Inside each rubber roller of an omni wheel sits a hard core, which is also the roller's bearing.

- It turns on a fixed, hardened steel pin of 2 mm, dry and without maintenance.
- The pin spans a window 19.6 mm wide between two ABS arms, which take the end thrust.
- A soft TPU tread, 18.5 long and 13 mm in diameter in the middle, narrowing to 10 mm, is moulded over the core. It must not slide off lengthways, and the core must survive the hot shot.
- Load: up to 24.5 N, sometimes near one end.
- Room air, with changing humidity.
- 40,000 a year, so each has to be cheap.

Nylon (PA6) runs dry on hardened steel and stands the heat of the TPU shot, so one moulded piece is both bearing and carrier.

The bore is 2.2 mm in the middle and widens by 0.55 degrees toward each end, because two mould pins meet there and must draw out. Under a load toward one end the core can tilt by that small angle and lie on the pin along half its bore; wear there is to be tested.

Outside, it tapers from 6.4 mm in the middle to 5 mm at the ends. This belly locks the tread lengthways and also lets the mould part at the widest point.

The length is 19.1 mm. It stands 0.3 mm out of the tread at each end, so nylon and not rubber rubs on the arms, and 0.5 mm of end play leaves room for the nylon to swell in damp air.

The part in build123d (millimetres):

```python
"""Roller core. The roller's plain bearing. Its belly locks the tread, and its ends take the thrust."""

import math
from build123d import *

EDGE_BREAK = 0.3
CORE_BORE, CORE_END_D, CORE_MID_D, CORE_L = 2.2, 5, 6.4, 19.1  # the end play leaves the nylon room to swell
BORE_DRAFT = 0.55


def turned(*profile):
    """The half section (radius, z) of a round piece."""
    with BuildSketch(Plane.XZ, mode=Mode.PRIVATE) as section:
        Polygon(*profile, align=None)
    return section.sketch


end = CORE_L / 2
mouth = CORE_BORE / 2 + end * math.tan(math.radians(BORE_DRAFT))
with BuildPart() as core:
    revolve(turned((mouth, EDGE_BREAK - end), (mouth + EDGE_BREAK, -end), (CORE_END_D / 2, -end), (CORE_MID_D / 2, 0),
                   (CORE_END_D / 2, end), (mouth + EDGE_BREAK, end), (mouth, end - EDGE_BREAK), (CORE_BORE / 2, 0)), Axis.Z)

result = core.part
```
